A housing in a foam drone's belly that holds the rear lift motor on its mounting plate. 300 a year.

Coordinates in mm: x right, y to the nose, z up.
- It is glued between two plywood frames, whose faces are at y −280 and y −382, and into the belly, which rises from about z 20 to z 29 between them. The pod's flanks are at least 54 from the centreline. The rim must be flush with the belly.
- The motor plate, 62 x 72, has four M3 holes on 52 x 62. Its upper face passes through (0, −327.5, 49.4) and slopes 5°, front edge down.
- A speed controller in its holder, 27 x 68 and about 21 high, stands on that plate. It is put in from below with its leads on, and needs air from the pod.
- Peak thrust is 23 N upward, with 0.7 N m of torque.
- Cable runs ask for a roof no higher than z 60.

Thrust pushes the plate up into this piece, so the seats should press on solid material and the screws only hold weight and torque: 0.7 N m at a radius of 40 mm is about 4 N on each of the four.

I print it in ASA upside down, with the roof at z 58 on the bed. Four bosses, 9 mm across, grow from the roof to the sloping plane of the plate, each with a web to the wall and a 4 mm hole for an M3 insert. Walls and roof are 1.4 mm.

In plan it is 72 mm wide where it meets the frames and bulges to 90 mm near the front. The rim is trimmed to the belly's own curve, and its inner edge is bevelled by 0.5 mm, because a nozzle can't lay a feather edge.

The roof has a cross-shaped opening. The long arm, 36 x 88 mm, passes the controller with leads at both ends; the wide one, 66 x 52 mm, fits between the bosses and lets in air.

CAD program (FreeCAD, mm):

```python
"""Rear bay."""

import FreeCAD as App
import Part
from FreeCAD import Vector
import math

SIDES = (1, -1)  # right, left
M3_INSERT = 4
POD = [(-575, 2, 67, 71, 2, 2, 69), (-545, 17, 58, 83, 2, 2, 73), (-505, 33, 49, 96, 2.1, 2.1, 79), (-460, 44, 40, 108, 2.3, 2.5, 82), (-400, 53, 31, 118, 2.5, 2.9, 83),
       (-340, 58, 24, 123, 2.6, 3.3, 86), (-235, 67, 18, 130, 2.8, 3.3, 89), (-100, 80, 14, 139, 2.8, 3.1, 89), (0, 89, 11, 145, 2.6, 3.1, 89), (80, 90, 8, 146, 2.6, 3.1, 89),
       (160, 88, 9, 144, 2.6, 3.1, 89), (240, 80, 15, 137, 2.5, 2.9, 88), (305, 66, 26, 126, 2.4, 2.6, 85), (345, 51, 37, 113, 2.3, 2.4, 79), (370, 34, 48, 99, 2.1, 2.1, 74),
       (382, 18, 59, 86, 2, 2, 72), (385, 9, 65, 79, 2, 2, 72)]
TAIL_END = POD[0][0]
NOSE_JOINT = 305
PLY = 3
BAY_FRAMES = ((-280, 52, 30, 103, 28), (-385, 44, 40, 90, 26))
REAR_MOTOR = (42, 6, 27, 33, 22, 35, 15)
REAR_Y, REAR_LEAN, REAR_TURN = -331, 5, 21
HUB_T = 2.66
HUB_GAP = 5
HUB_PIVOT = 24
REAR_SEAT = HUB_GAP / 2 + HUB_T
REAR_Z = (REAR_SEAT + 3) * math.cos(math.radians(REAR_LEAN)) + (HUB_PIVOT * math.sin(math.radians(REAR_TURN)) + 2.5) * math.sin(math.radians(REAR_LEAN))  # height of the middle of the rotor under the motor, whose lowest screw head touches z = 0
REAR_MOUNT = REAR_SEAT + REAR_MOTOR[3]
MOTOR_PLATE, MOTOR_PLATE_SCREWS = (62, 72, 2.28), (52, 62)
BAY_OUTLINE = [(36, BAY_FRAMES[0][0]), (45, BAY_FRAMES[0][0] - 12), (36, BAY_FRAMES[1][0] + PLY)]
BAY_ROOF, BAY_WALL, BAY_RIM_CHAMFER, BAY_WINDOWS = 58, 1.4, 0.5, [(66, 52), (36, 88)]


def symmetric(corners):
    """A right half outline and its mirror image."""
    return [*corners, *[(-x, v) for x, v in reversed(corners) if x]]


def both(places):
    return [(side * x, *rest) for x, *rest in places for side in SIDES]


def steps(a, b, count):
    return [a + (b - a) * k / count for k in range(count + 1)]


def row_at(rows, at):
    """The row at any station, on curves that pass through the given rows and never overshoot them."""
    k = min(max(sum(r[0] <= at for r in rows) - 1, 0), len(rows) - 2)

    def rate(i):
        return [(b - a) / (rows[i + 1][0] - rows[i][0]) for a, b in zip(rows[i], rows[i + 1])]

    def slope(i):
        if i in (0, len(rows) - 1):
            return rate(min(i, len(rows) - 2))
        return [2 * p * q / (p + q) if p * q > 0 else 0 for p, q in zip(rate(i - 1), rate(i))]

    h = rows[k + 1][0] - rows[k][0]
    t = (at - rows[k][0]) / h
    return [(1 + 2 * t) * (1 - t) ** 2 * a + t * (1 - t) ** 2 * h * p + t * t * (3 - 2 * t) * b + t * t * (t - 1) * h * q
            for a, b, p, q in zip(rows[k], rows[k + 1], slope(k), slope(k + 1))]


def oval(y, half, low, high, full_above, full_below, mid, count=24):
    """A section of the pod: fullness 2 is an ellipse, 5 nearly square."""
    points = []
    for k in range(count):
        s, c = math.sin(2 * math.pi * k / count), -math.cos(2 * math.pi * k / count)
        n, rise = (full_above, high - mid) if c > 0 else (full_below, mid - low)
        r = (abs(s) ** n + abs(c) ** n) ** (-1 / n)
        points.append(Vector(half * r * s, y, mid + rise * r * c))
    curve = Part.BSplineCurve()
    curve.interpolate(Points=points, PeriodicFlag=True, Parameters=[float(k) for k in range(count + 1)])
    curve.setOrigin(count // 2 + 1)  # the seam runs along the top, clear of the bay
    return Part.Wire([curve.toShape()])


def pod_skin():
    return Part.makeLoft([oval(*row_at(POD, y)) for y in steps(TAIL_END, NOSE_JOINT, 22)], True, False, False, 8)


def drawn_up(face, zs):
    return face.translated(Vector(0, 0, zs[0])).extrude(Vector(0, 0, zs[1] - zs[0]))


def shrunk(outline, by):
    """A symmetric outline in plan, moved in all round."""
    corners = [Vector(x, y, 0) for x, y in symmetric(outline)]
    face = Part.Face(Part.makePolygon(corners + corners[:1]))
    return face.makeOffset2D(-by, 2) if by else face


def four(width, length, y=0):
    return both([(width / 2, y + length / 2), (width / 2, y - length / 2)])


REAR_PLACE = App.Placement(Vector(0, REAR_Y, REAR_Z), App.Rotation(Vector(1, 0, 0), -REAR_LEAN))  # z up along the rotor's axis
PLATE_TOP = REAR_MOUNT + MOTOR_PLATE[2]

seats = (PLATE_TOP, PLATE_TOP + 15)
height = seats[1] - seats[0]
# each seat has its x axis pointing out to the nearer wall
seat_places = [REAR_PLACE * App.Placement(Vector(x, y, seats[0]), App.Rotation(Vector(0, 0, 1), 0 if x > 0 else 180))
               for x, y in four(*MOTOR_PLATE_SCREWS)]

boss = Part.makeCylinder(9 / 2, height)
web = Part.makeBox(MOTOR_PLATE_SCREWS[0] / 2, 4, height, Vector(0, -2, 0))  # webs from the bosses to the walls
support = boss.fuse(web).removeSplitter()
inside = drawn_up(shrunk(BAY_OUTLINE, BAY_WALL), (0, BAY_ROOF - BAY_WALL))
for place in seat_places:
    inside = inside.cut(support.transformed(place.toMatrix()))

bay = drawn_up(shrunk(BAY_OUTLINE, 0), (0, BAY_ROOF))
bay = bay.common(pod_skin())  # the rim is flush with the belly
bay = bay.cut(inside)

belly = min([f for f in bay.Faces if isinstance(f.Surface, Part.BSplineSurface)], key=lambda f: f.CenterOfMass.z)
rim = [w for w in belly.Wires if not w.isSame(belly.OuterWire)][0]
bay = bay.makeChamfer(BAY_RIM_CHAMFER, rim.Edges)  # no nozzle lays a feather edge

for place in seat_places:
    bay = bay.cut(Part.makeCylinder(M3_INSERT / 2, height).transformed(place.toMatrix()))

# the speed controller passes it with its cradle and its leads, and lies in the air that leaves the pod
for (width, length), y in zip(BAY_WINDOWS, (REAR_Y + (BAY_ROOF - REAR_Z) * math.tan(math.radians(REAR_LEAN)), REAR_Y - 2)):
    window = Part.makeBox(width, length, BAY_WALL, Vector(-width / 2, y - length / 2, BAY_ROOF - BAY_WALL))
    window = window.makeFillet(3, [e for e in window.Edges if e.BoundBox.ZLength > BAY_WALL / 2])
    bay = bay.cut(window)

result = bay
Part.show(result)
```
